Please design the outboard side plate of a rubber-track frame. Take lengths from the track's middle and heights from the floor.

- Three roller axles end on its inner face, each on an M12 bolt: 200 ahead, 70 and 340 behind, all 95 high.
- Two tensioner blocks do the same: 230 and 90 ahead, 195 high.
- Rails for the idler's fork lie on the inner face from 590 to 405 ahead, between 92 and 238 high.
- A top plate meets it at 228 to 238 high, from 385 ahead to 380 behind.
- The sprocket, 294 across its teeth, is centred 540 behind and 165 high, and must come out sideways.
- The belt's inner faces run at 35 and 295 high. Its edge is 28 mm outboard of the plate's inner face, and the 7.5 mm bolt heads must stay inside that.

One roller may put 6.7 kN on the plate. 80 a year.

The bolt heads leave 20.5 mm for thickness, so I take 19.05 mm S355 plate, laser-cut. With its heads it ends 1.4 mm inside the belt's edge. A roller's 6.7 kN on a 12 mm bolt presses the hole with 29 MPa.

The plate runs from 88 to 243 mm high, which backs both fork rails and the top plate. At that lower edge the roller holes, 13.5 mm wide and centred 95 high, would have only 0.25 mm of metal under them. Each therefore gets a round lobe of 28 mm radius. The lobes reach down to 67 mm, still 32 above the belt.

At the rear a 304 mm circle is cut away about the sprocket's centre. The toothed wheel passes it sideways with 5 mm all round, so it can be changed with the frame left whole. The front corners are rounded to 12 mm.

The model, in FreeCAD:

```python
"""Track outer plate."""

import FreeCAD as App
import Part
from FreeCAD import Vector

T19 = 19.05
CLEAR = {3: 3.4, 4: 4.5, 5: 5.5, 6: 6.6, 8: 9, 10: 11, 12: 13.5, 20: 21}
BELT_PITCH = 72
BELT_LINKS = 42
TEETH = 12
WHEEL_Y, WHEEL_Z = (BELT_LINKS - TEETH) * BELT_PITCH / 4, 165
BELT_IN = 130
FRAME_FRONT = -600
FRAME_Z = (88, 243)
ROLLER_Y, ROLLER_D = (-200, 70, 340), 120
ROLLER_Z = WHEEL_Z - BELT_IN + ROLLER_D / 2
FRAME_T = T19
BLOCK_Y = (-230, -90)
BLOCK_Z = 195


def discs(d, *places):
    return [Part.makeCylinder(d / 2, FRAME_T, Vector(x, y, 0)) for x, y in places]


def frame_side(back):
    plate = Part.makeBox(back - FRAME_FRONT, FRAME_Z[1] - FRAME_Z[0], FRAME_T, Vector(FRAME_FRONT, FRAME_Z[0], 0))
    front_corners = [
        e for e in plate.Edges
        if abs(e.CenterOfMass.x - FRAME_FRONT) < 0.01 and abs(e.CenterOfMass.z - FRAME_T / 2) < 0.01
    ]
    plate = plate.makeFillet(12, front_corners)
    plate = plate.fuse(discs(56, *[(y, ROLLER_Z) for y in ROLLER_Y])).removeSplitter()
    return plate.cut(discs(CLEAR[12], *[(y, ROLLER_Z) for y in ROLLER_Y], *[(y, BLOCK_Z) for y in BLOCK_Y]))


result = frame_side(WHEEL_Y).cut(discs(304, (WHEEL_Y, WHEEL_Z))).removeSplitter()
Part.show(result)
```
